- Each pole of a contactor has a one-turn copper coil round a core. This part lies against each side of the coil and keeps other metal from bridging the turn.
- It is threaded on the core's insulating sleeve, 12 mm across.
- Coil: 16 mm wide. Above and ahead of the sleeve it curls with an inner radius of 7 mm and an outer one of 13 mm.
- Left side: a copper lug at the inlet's potential runs past, its face 1 mm from the coil.
- Right side: a tubular spacer, 15 mm outside, fills most of the room to a steel plate.
- Limit on the left: the lug's brazed lap begins 14 mm behind the sleeve's axis.
- A cable pull of 150 N can press the lug sideways toward the coil.
- Warm bare copper, dusty air at 40 °C.
- 12,000 a year.

If the lug touched the coil's side, current would bypass the turn and weaken the field that drives the arc. The voltage across one turn is small, so a thin sheet is enough, but it must bear the lug's side pressure. Vulcanised fibre 1 mm thick fills the gap and holds the lug off.

The outside diameter of 26 mm matches the curl's 13 mm outer radius, so the ring covers the copper there. It also ends 1 mm short of the lug's lap.

On the right, the 15 mm spacer would catch only 0.5 mm of the curl beyond its 7 mm inner radius. The ring gives it a wide seat.

The bore is 12.2 mm, an easy fit on the 12 mm sleeve. A plain flat ring serves both sides, and a steel-rule die cuts all 12,000 a year from sheet.

The model, in build123d:

```python
"""Coil flange."""

from build123d import *

BAR_L = 380
FLANGE_D = 26
FLANGE_BORE = 12.2
FLANGE_T = 1
ON_END = (Align.CENTER, Align.CENTER, Align.MIN)
HANGING = (Align.CENTER, Align.CENTER, Align.MAX)


def holes(plane, spots, diameter, depth=None):
    """Holes square to a plane: through all, or blind."""
    with Locations(*[plane.location * Pos(*spot) for spot in spots]):
        Cylinder(diameter / 2, depth or 2 * BAR_L, align=HANGING if depth else Align.CENTER, mode=Mode.SUBTRACT)


bore = FLANGE_BORE
outside = FLANGE_D
height = FLANGE_T
edge = 0

with BuildPart() as part:
    Cylinder(outside / 2, height, align=ON_END)
    if edge:
        chamfer(part.edges().filter_by(GeomType.CIRCLE), edge)
    holes(Plane.XY, [(0, 0)], bore)

result = part.part
```
